Surface magnets of a servo motor sit on this core, which carries their flux and passes their torque to the shaft. Depths are from the front end of the magnets.
- Sixteen magnets with a 50 mm seat radius, each 40 long, in two rows: 0 to 40 and 42 to 82. The rows are turned 7.5° from each other.
- A plastic spacing ring fills the 2 mm between rows. It slides on from the rear and needs a positive stop; it will be moulded to suit.
- Shaft: ground seat 45.06 from 2 to 80, with a 50 mm collar whose rear face is at 2.
- Torque 50.1 N m, reversing, up to 2500 rpm.
- Inertia at most 0.007 kg m².
- Room at both ends for balancing putty.
- 4,000 a year.

Two rows at different angles would need two sets of flats. A plain 100 mm cylinder takes both, so the core is turned from hollow C45 bar, which also carries the flux.

The bore is ground to 45, which leaves 0.06 mm of shrink on the shaft. That presses with about 110 MPa over 76 mm of length and holds some 3000 N m, so no key is needed.

A rib 1 mm wide and 0.6 high, at 40 to 41, stops the spacing ring. It lies wholly between the rows, so the magnets seat on plain cylinder.

Each end has a recess 80 across and 2 deep. The front one seats on the shaft's collar, and both take putty. Length is 82, flush with the magnets. Inertia comes to about 0.006 kg m².

CAD program (CadQuery, mm):

```python
"""Rotor core."""

import cadquery as cq

LEAD = 0.5  # lead-in chamfer
SHEET_T = 0.5
SHEETS = 160
STACK_L = SHEETS * SHEET_T
CORE_D, CORE_BORE, CORE_OVER, CORE_RECESS_D, CORE_RECESS = 100, 45, 1, 80, 2  # the recesses take balancing putty
CORE_L = STACK_L + 2 * CORE_OVER
MAGNET_L = 40
CORE_RIB_D, CORE_RIB_W = 101.2, 1  # the spacing ring's stop

core = (
    cq.Workplane("XZ")
    .moveTo(CORE_D / 2, CORE_L / 2)
    .lineTo(CORE_D / 2, LEAD)
    .lineTo(CORE_D / 2 - LEAD, 0)
    .lineTo(CORE_RECESS_D / 2 + LEAD, 0)
    .lineTo(CORE_RECESS_D / 2, LEAD)
    .lineTo(CORE_RECESS_D / 2, CORE_RECESS - 1)
    .tangentArcPoint((CORE_RECESS_D / 2 - 1, CORE_RECESS), relative=False)
    .lineTo(CORE_BORE / 2 + 1, CORE_RECESS)
    .lineTo(CORE_BORE / 2, CORE_RECESS + 1)
    .lineTo(CORE_BORE / 2, CORE_L / 2)
    .close()
    .revolve(360, (0, 0, 0), (0, 1, 0))
    .mirror("XY", (0, 0, CORE_L / 2), union=True)
)
rib = (
    cq.Workplane("XY", origin=(0, 0, MAGNET_L))
    .circle(CORE_RIB_D / 2)
    .circle(CORE_BORE / 2)
    .extrude(CORE_RIB_W)
)

result = core.union(rib)
```
